- Lever that raises and swings one leg of a walking toy. Datum: the horizontal hip axis, with x outward.
- At x = 0: a swivel 8.8 mm wide, with a 2 x 12 mm steel pin fixed in it.
- At x = 18: the leg, 6.9 mm wide, with the same pin fixed in it.
- Inside the hip: a driving eye with a 4 x 4 mm opening, its bars reaching about 1.4 mm to each side of its centre and flaring away from the link by about 22 degrees. The centre circles at 3 mm radius about x = -9, so it lies anywhere from 6 to 12 mm inside the hip. The link must slide and tilt in it, about 20 degrees each way, and never drop out.
- Normal load: 0.92 N up at the leg.
- Worst load: 29 N from the eye when the drive stalls, with the eye at x = -12.
- Greased, indoors. 180,000 a year.

The link carries the robot's weight and slides at three places, so I choose acetal and mould it whole. Two cheeks straddle swivel and leg, 9.0 and 7.2 mm apart inside, with a deck joining them on top. Their eyes are closed and 2.2 mm wide, because a snap eye could open under load. Small bosses widen the leg end to the same 12.2 mm as the hip end, so one 12 mm pin length serves both.

A round tail can tilt both ways in the square eye. At 3.6 mm diameter it has 0.2 on each side. It ends at 14.4 mm; the eye's bar gets to 13.4, which leaves 1 mm to spare.

The stall load bends it most where the thicker 4.2 mm root has tapered to 3.6, at 5.4 mm: 29 x 6.6 / 4.58 = 42 MPa. Acetal bears about 60. A yoke carries the root into both cheeks.

The part in CadQuery (millimetres):

```python
"""Lower link."""

import cadquery as cq

DRAFT = 1.0  # degrees
PLAY = 0.2  # of a running fit between moulded pieces
LEAD_IN = 0.3  # chamfer at the mouth of a bore
LINK = 18
HIP_FORK, LEG_FORK, CHEEK = 4.5, 3.6, 1.6  # half widths inside a link's forks
TAIL_D = 3.6
TAIL_ROOT_D = 4.2
TAIL_END = 14.4
YOKE_X, YOKE_HALF = 4.2, 2.6  # joins the tail to the cheeks
SHAFT_D = 2


def mirrored(half):
    """The points of a half outline, followed by their images on the other side of v = 0."""
    return half + [(u, -v) for u, v in half[::-1] if v]


def link_plan(offset, start, end):
    return mirrored([(start, HIP_FORK + offset), (5, HIP_FORK + offset), (10, LEG_FORK + offset), (end, LEG_FORK + offset)])


def link_frame(start):
    """Two cheeks from the hip to the leg, with a deck on top."""
    side = (
        cq.Workplane("XZ")
        .circle(3.1)
        .extrude(8, both=True)
        .union(cq.Workplane("XZ").center(LINK / 2, 0).slot2D(LINK + 4.6, 4.6).extrude(8, both=True))
        .union(cq.Workplane("XZ").center(start / 2, 0).rect(-start, 2 * YOKE_HALF).extrude(8, both=True))
    )
    # the wide hip end runs on at its slope into the narrower leg end
    hip = mirrored([(-5, HIP_FORK + CHEEK), (5, HIP_FORK + CHEEK), (15, 2 * LEG_FORK - HIP_FORK + CHEEK)])
    leg = (
        cq.Workplane("XY")
        .center((LINK + 4) / 2, 0)
        .rect(LINK + 4, 2 * (LEG_FORK + CHEEK))
        .extrude(3.2, both=True, taper=DRAFT)
    )
    fork = cq.Workplane("XY").polyline(link_plan(0, -6, LINK + 5)).close().extrude(3.3, both=True)
    deck = cq.Workplane("XY").workplane(offset=1).polyline(link_plan(0.5, 4.2, LINK - 4.8)).close().extrude(1.3)
    return (
        cq.Workplane("XY")
        .polyline(hip)
        .close()
        .extrude(3.2, both=True, taper=DRAFT)
        .union(leg)
        .cut(fork)
        .union(deck)
        .intersect(side)
    )


r, root, flush = TAIL_D / 2, TAIL_ROOT_D / 2, HIP_FORK + CHEEK

yoke = (
    cq.Workplane("XZ")
    .polyline(mirrored([(-YOKE_X, -YOKE_HALF), (-3.1, -YOKE_HALF), (-2.3, 0)]))
    .close()
    .extrude(HIP_FORK + 0.5, both=True)
)

tail = (
    cq.Workplane("XY")
    .polyline([
        (-3.5, 0),
        (-3.5, root),
        (-YOKE_X, root),
        (-YOKE_X - 1.2, r),
        (0.4 - TAIL_END, r),
        (-TAIL_END, r - 0.4),
        (-TAIL_END, 0),
    ])
    .close()
    .revolve(360, (0, 0, 0), (1, 0, 0))
)

link = link_frame(-YOKE_X).union(yoke).union(tail)

# both pins are pressed in flush
for level in (-flush, LEG_FORK + 0.5):
    peg = cq.Workplane("XZ").workplane(offset=level).center(LINK, 0).circle(2).extrude(flush - LEG_FORK - 0.5)
    link = link.union(peg)

# closed eyes, since this link carries the robot
bore = (SHAFT_D + PLAY) / 2
seat = (
    cq.Workplane("XY")
    .polyline([
        (0, -flush),
        (bore + LEAD_IN, -flush),
        (bore, LEAD_IN - flush),
        (bore, flush - LEAD_IN),
        (bore + LEAD_IN, flush),
        (0, flush),
    ])
    .close()
    .revolve(360, (0, 0, 0), (0, 1, 0))
)

result = link.cut(seat).cut(seat.translate((LINK, 0, 0)))
```
